Two ball screws in a palletizing robot each need their fixed bearing held in a plate. One housing must suit both; that makes 200 a year.

Take the plate's outer face as zero, with plus going into the plate. The plate is 19 mm thick, with a 66 mm bore and four M8 threads on an 82 mm circle. The bearing is a sealed double-row thrust unit, 25 x 57 x 28 mm. It must lie from -2 to +26 mm, because the screw's shoulder is at +26. Its turning inner ring is 40.5 mm across, and behind it the screw is up to 40 mm thick.

A cover with a 98 mm flange and a 57 mm spigot closes the outer side. It presses on the bearing's outer ring and shares the four M8 screws. The axial force peaks at 15.8 kN either way; design for the bearing's full 27 kN. The screw must run true to the plate's bore.

Everything here is round and concentric, so the housing is turned from C45 hollow bar. The pilot comes first, then the bearing's seat true to it in a collet.

The pilot is 65.97 mm across, a hand fit in the plate, and 31 mm long. A 98 x 7 mm flange rests on the plate's outer face and matches the cover. Its four 9 mm holes let the cover's screws clamp both parts to the plate.

The 57 mm seat runs in from the flange side to +26 mm and ends at a lip 5 mm thick. The bearing goes in from outside and the lip takes the inward thrust. At 27 kN the lip's root shears at 27,000 / (π x 57 x 5) = 30 MPa. Its 47 mm opening clears the 40.5 mm inner ring and the 40 mm screw. Outward thrust goes to the cover.

The model, in OpenSCAD:

```openscad
// Bearing housing.

$fn = 192;

CLEAR_M8 = 9;
LEAD_IN = 0.6;
SLIP = 0.03;  // comes off a shaft that is pushed into its bore by hand

THRUST_D = 57;
THRUST_W = 28;
THRUST_Z = -2;
THRUST_LIP = 47;
FIXED_D = 66;
FIXED_L = 31;
FIXED_FLANGE_D = 98;
FIXED_FLANGE = 7;
FIXED_BOLTS_D = 82;
FIXED_BOLTS = 4;
FIXED_BOLTS_FIRST = 45;

eps = 0.01;

module bolt_circle(d, count, first = 0) {
    for (k = [0 : count - 1])
        rotate(first + k * 360 / count)
            translate([d / 2, 0, 0])
                children();
}

// The half section of the housing, with x as the radius and y as the height.
module section() {
    body_r = (FIXED_D - SLIP) / 2;
    bore_r = THRUST_D / 2;
    shoulder = THRUST_Z + THRUST_W;

    polygon([
        [bore_r + LEAD_IN, -FIXED_FLANGE],
        [FIXED_FLANGE_D / 2, -FIXED_FLANGE],
        [FIXED_FLANGE_D / 2, 0],
        [body_r, 0],
        [body_r, FIXED_L - LEAD_IN],
        [body_r - LEAD_IN, FIXED_L],
        [THRUST_LIP / 2, FIXED_L],
        [THRUST_LIP / 2, shoulder],
        [bore_r, shoulder],
        [bore_r, -FIXED_FLANGE + LEAD_IN]
    ]);
}

difference() {
    rotate_extrude()
        section();

    bolt_circle(FIXED_BOLTS_D, FIXED_BOLTS, FIXED_BOLTS_FIRST)
        translate([0, 0, -FIXED_FLANGE - eps])
            cylinder(d = CLEAR_M8, h = FIXED_FLANGE + 2 * eps);
}
```
